This panel roofs the left half of a robot's hood, from a seam 1 mm left of the middle to the side wall. Its line, as (y rearward, z above ground, half width) in mm, is (-560, 415, 350), (-548, 440, 342), (-85, 564, 304), (70, 669, 214), (293, 694, 140), (550, 694, 140), (590, 590, 140). A turret recess opens through (x, y) = (175, -48), (201, -85), (260, -170), (260, -314) and (205, -515). The base plate has M6 threads at (28, -577) and (275, -577). A lifting handle takes two M8, 116 apart along the slope, about (314, -474); a rear handle has one at (58, 528). A 22 mm stop button sits at (90, 385), and a 21.3 mm pipe rises at (0, 470). M5 seam screws lie 15 mm from the middle at y -532, 30 and 380. Sixty a year, in spray and heat.

All the roof's faces follow one another from front to rear, with creases square to the seam. One sheet with six parallel bends therefore makes the whole line, from the foot flange over the slopes to the falling tail, with no weld at any crease. Water still crosses the welds at the recess's front and back edges and at the tail's lower edge.

I use 2 mm 5052 aluminium, laser cut, folded, and powder coated after welding. The recess is cut in the flat. Beside it the sheet narrows to 48 mm at the tightest place, and the recess's own walls, welded along that edge, stiffen it.

A 28 mm flange at the front takes the plate's screws in 8 mm holes, which allow for welding distortion. The pipe passes a half-round notch of 26 mm diameter, so it clears the sheet by about 2.3 mm. Handle, button and seam holes come from the same laser cut.

The part in OpenSCAD (millimetres):

```openscad
// Left hood top.

$fn = 96;
EPS = 0.01;

CLEARANCE_5 = 5.5;  // ISO 273 medium
CLEARANCE_8 = 9;
STOP_BUTTON = 22.3;
DECK_TOP = 405;
PLATE_T = 8;
PLATE_TOP = DECK_TOP + PLATE_T;
HOOD_T = 2;
HOOD_BEND = 3;
SEAM = 1;
HOOD_FOOT = PLATE_TOP + HOOD_T;
HOOD_HALF = 350;
HOOD_LEAN = 17;
HOOD_FRONT = -560;
HOOD_FLANGE = 28;
HOOD_TOP = 694;
TOWER_HALF = 140;
LIP = [-548, 440];
LOW_SLOPE = 15;
KNEE_Y = -85;
HIGH_SLOPE = 34;
SHOULDER_Y = 70;
TOWER_Y = [293, 550];
TAIL = [590, 590];
CHEEK_FOOT_Y = -15;
WELL_BACK = [175, -48];
WELL_BACK_FOOT = -68;
WELL_SIDE = [260, -170];
STEP = [197, -497, 493];
STEP_FOOT = [205, -515];
WELL_FALL = 3;
HOOD_SCREWS = [[28, -577], [275, -577]];
SEAM_SCREW_X = 15;
HANDLE_SPAN = 116;
HANDLE_AT = [314, -474];
REAR_HANDLE_Y = 528;
HOOD_STOP = [90, 385];
MAST_Y = 470;
CORNER = 2;
WELD_GAP = 0.03;

// A point of the hood's front slopes.
function on_slope(x, y) =
    [x, y, LIP[1] + (min(y, KNEE_Y) - LIP[0]) * tan(LOW_SLOPE) + max(0, y - KNEE_Y) * tan(HIGH_SLOPE)];

function on_ridge(y) =
    on_slope(HOOD_HALF - (on_slope(0, y)[2] - HOOD_FOOT) * tan(HOOD_LEAN), y);

function on_well(x, y) = [x, y, STEP[2] + (y - STEP[1]) * tan(WELL_FALL)];

NOSE_CORNER = on_ridge(LIP[0]);
KNEE = on_ridge(KNEE_Y);
SIDE_FOOT = [HOOD_HALF, CHEEK_FOOT_Y, HOOD_FOOT];
TOWER_FRONT = [TOWER_HALF, TOWER_Y[0], HOOD_TOP];

function unit(v) = v / norm(v);

CHEEK_WAY = unit(cross(TOWER_FRONT - SIDE_FOOT, KNEE - SIDE_FOOT));

function on_cheek(y, z) =
    [SIDE_FOOT[0] - ((y - SIDE_FOOT[1]) * CHEEK_WAY[1] + (z - SIDE_FOOT[2]) * CHEEK_WAY[2]) / CHEEK_WAY[0], y, z];

shoulder = on_cheek(SHOULDER_Y, on_slope(0, SHOULDER_Y)[2]);
edge_x = HOOD_HALF + 38;
edge_y = HOOD_FRONT - HOOD_FLANGE;
mitre_x = edge_x - 18;

function spread(y) =
    WELL_BACK[0] + (WELL_SIDE[0] - WELL_BACK[0]) * (y - WELL_BACK[1]) / (WELL_SIDE[1] - WELL_BACK[1]);

// where the well's floor meets the slope
level_y = (on_well(0, 0)[2] - LIP[1] + LIP[0] * tan(LOW_SLOPE)) / (tan(LOW_SLOPE) - tan(WELL_FALL));

// Side view of the outer skin, [y, z] of each fold from the front flange to the tail
FOLDS = [
    [edge_y, HOOD_FOOT],
    [HOOD_FRONT, HOOD_FOOT],
    LIP,
    [KNEE_Y, KNEE[2]],
    [SHOULDER_Y, shoulder[2]],
    [TOWER_Y[0], HOOD_TOP],
    [TOWER_Y[1], HOOD_TOP],
    TAIL
];
LAST = len(FOLDS) - 2;
SLOPES = [for (i = [0:LAST]) let (d = FOLDS[i + 1] - FOLDS[i]) atan2(d[1], d[0])];

function along(a) = [cos(a), sin(a)];
function upright(a) = [-sin(a), cos(a)];

// Signed radius of the outer skin in a bend: positive where the sheet folds upwards
function turn(i) = SLOPES[i] - SLOPES[i - 1];
function skin(i) = turn(i) > 0 ? HOOD_BEND : -(HOOD_BEND + HOOD_T);
function setback(i) = skin(i) * tan(turn(i) / 2);

// Room for the neighbouring sheet at an outer corner, way is the neighbour's normal
function gap(i, way) =
    HOOD_T * tan(acos([0, -sin(SLOPES[i]), cos(SLOPES[i])] * way) / 2) + WELD_GAP;

SIDE_WAY = [cos(HOOD_LEAN), 0, sin(HOOD_LEAN)];
TOWER_WAY = [1, 0, 0];
REAR_WAY = [0, 1, 0];
WELL_CORNER_WAY = unit([WELL_SIDE[1] - WELL_BACK[1], WELL_BACK[0] - WELL_SIDE[0], 0]);
WELL_BACK_WAY = unit([
    0,
    on_well(0, WELL_BACK_FOOT)[2] - on_slope(0, WELL_BACK[1])[2],
    WELL_BACK[1] - WELL_BACK_FOOT
]);

// Plan of each facet, anticlockwise: two points on its lower fold, two on its upper fold, then the rest
PLANS = [
    [[SEAM, edge_y], [mitre_x, edge_y], [HOOD_HALF, HOOD_FRONT], [SEAM, HOOD_FRONT]],
    [[SEAM, HOOD_FRONT], [HOOD_HALF, HOOD_FRONT], [NOSE_CORNER[0], LIP[0]], [SEAM, LIP[0]]],
    [[SEAM, LIP[0]], [NOSE_CORNER[0], LIP[0]], [KNEE[0], KNEE_Y], [spread(KNEE_Y), KNEE_Y],
     WELL_SIDE, [WELL_SIDE[0], level_y], STEP_FOOT, [SEAM, STEP_FOOT[1]]],
    [[spread(KNEE_Y), KNEE_Y], [KNEE[0], KNEE_Y], [shoulder[0], SHOULDER_Y], [SEAM, SHOULDER_Y],
     [SEAM, WELL_BACK[1]], WELL_BACK],
    [[SEAM, SHOULDER_Y], [shoulder[0], SHOULDER_Y], [TOWER_HALF, TOWER_Y[0]], [SEAM, TOWER_Y[0]]],
    [[SEAM, TOWER_Y[0]], [TOWER_HALF, TOWER_Y[0]], [TOWER_HALF, TOWER_Y[1]], [SEAM, TOWER_Y[1]]],
    [[SEAM, TOWER_Y[1]], [TOWER_HALF, TOWER_Y[1]], [TOWER_HALF, TAIL[0]], [SEAM, TAIL[0]]]
];

// How far each edge of a facet stands back from its plan
BACKS = [
    [0, WELD_GAP, setback(1), 0],
    [setback(1), gap(1, SIDE_WAY), setback(2), 0],
    [setback(2), gap(2, SIDE_WAY), setback(3), gap(2, WELL_CORNER_WAY),
     gap(2, -TOWER_WAY), WELD_GAP, WELD_GAP, 0],
    [setback(3), gap(3, CHEEK_WAY), setback(4), 0, gap(3, WELL_BACK_WAY), gap(3, WELL_CORNER_WAY)],
    [setback(4), gap(4, CHEEK_WAY), setback(5), 0],
    [setback(5), gap(5, TOWER_WAY), setback(6), 0],
    [setback(6), gap(6, TOWER_WAY), gap(6, REAR_WAY), 0]
];

function inset(points, backs) =
    let (n = len(points))
    [for (i = [0:n - 1])
        let (
            h = (i + n - 1) % n,
            way0 = unit(points[i] - points[h]),
            way1 = unit(points[(i + 1) % n] - points[i])
        )
        points[i] + (backs[h] * way1 - backs[i] * way0) / cross(way0, way1)];

// Outlines in the plane of each facet, measured from its lower fold
OUTLINES = [for (i = [0:LAST])
    inset([for (p = PLANS[i]) [p[0], (p[1] - FOLDS[i][0]) / cos(SLOPES[i])]], BACKS[i])];

module leaning(point, angle) {
    translate(point) rotate([angle, 0, 0]) children();
}

module facet(i) {
    leaning([0, FOLDS[i][0], FOLDS[i][1]], SLOPES[i])
        translate([0, 0, -HOOD_T])
            linear_extrude(HOOD_T) polygon(OUTLINES[i]);
}

module bend(i, steps = 24) {
    a0 = SLOPES[i - 1];
    a1 = SLOPES[i];
    r = skin(i);
    centre = FOLDS[i] - along(a0) * setback(i) + upright(a0) * r;
    angles = [for (k = [0:steps]) a0 + (a1 - a0) * k / steps];
    outer = concat(
        [centre - upright(a0) * r - along(a0) * EPS],
        [for (a = angles) centre - upright(a) * r],
        [centre - upright(a1) * r + along(a1) * EPS]
    );
    inner = concat(
        [centre - upright(a1) * (r + HOOD_T) + along(a1) * EPS],
        [for (k = [steps:-1:0]) centre - upright(angles[k]) * (r + HOOD_T)],
        [centre - upright(a0) * (r + HOOD_T) - along(a0) * EPS]
    );
    x0 = max(OUTLINES[i - 1][3][0], OUTLINES[i][0][0]);
    x1 = min(OUTLINES[i - 1][2][0], OUTLINES[i][1][0]);
    translate([x0, 0, 0])
        rotate([90, 0, 90])
            linear_extrude(x1 - x0) polygon(concat(outer, inner));
}

module folded() {
    union() {
        for (i = [0:LAST]) facet(i);
        for (i = [1:LAST]) bend(i);
    }
}

module bore(d) {
    translate([0, 0, -HOOD_T - EPS]) cylinder(d = d, h = HOOD_T + 2 * EPS);
}

module flange_corner() {
    translate([SEAM, edge_y, HOOD_FOOT - HOOD_T - EPS])
        linear_extrude(HOOD_T + 2 * EPS)
            difference() {
                translate([-EPS, -EPS]) square(CORNER + EPS);
                translate([CORNER, CORNER]) circle(CORNER);
            }
}

module hood_top() {
    difference() {
        folded();
        flange_corner();

        // wide, for what welding draws
        for (p = HOOD_SCREWS) translate([p[0], p[1], HOOD_FOOT]) bore(8);

        // seam straps
        leaning(on_slope(SEAM_SCREW_X, -532), LOW_SLOPE) bore(CLEARANCE_5);
        leaning(on_slope(SEAM_SCREW_X, 30), HIGH_SLOPE) bore(CLEARANCE_5);
        translate([SEAM_SCREW_X, 380, HOOD_TOP]) bore(CLEARANCE_5);

        // handles
        leaning(on_slope(HANDLE_AT[0], HANDLE_AT[1]), LOW_SLOPE)
            for (s = [-1, 1]) translate([0, s * HANDLE_SPAN / 2, 0]) bore(CLEARANCE_8);
        translate([HANDLE_SPAN / 2, REAR_HANDLE_Y, HOOD_TOP]) bore(CLEARANCE_8);

        translate([0, MAST_Y, HOOD_TOP]) bore(26);
    }
}

difference() {
    hood_top();
    translate([HOOD_STOP[0], HOOD_STOP[1], HOOD_TOP]) bore(STOP_BUTTON);
}
```
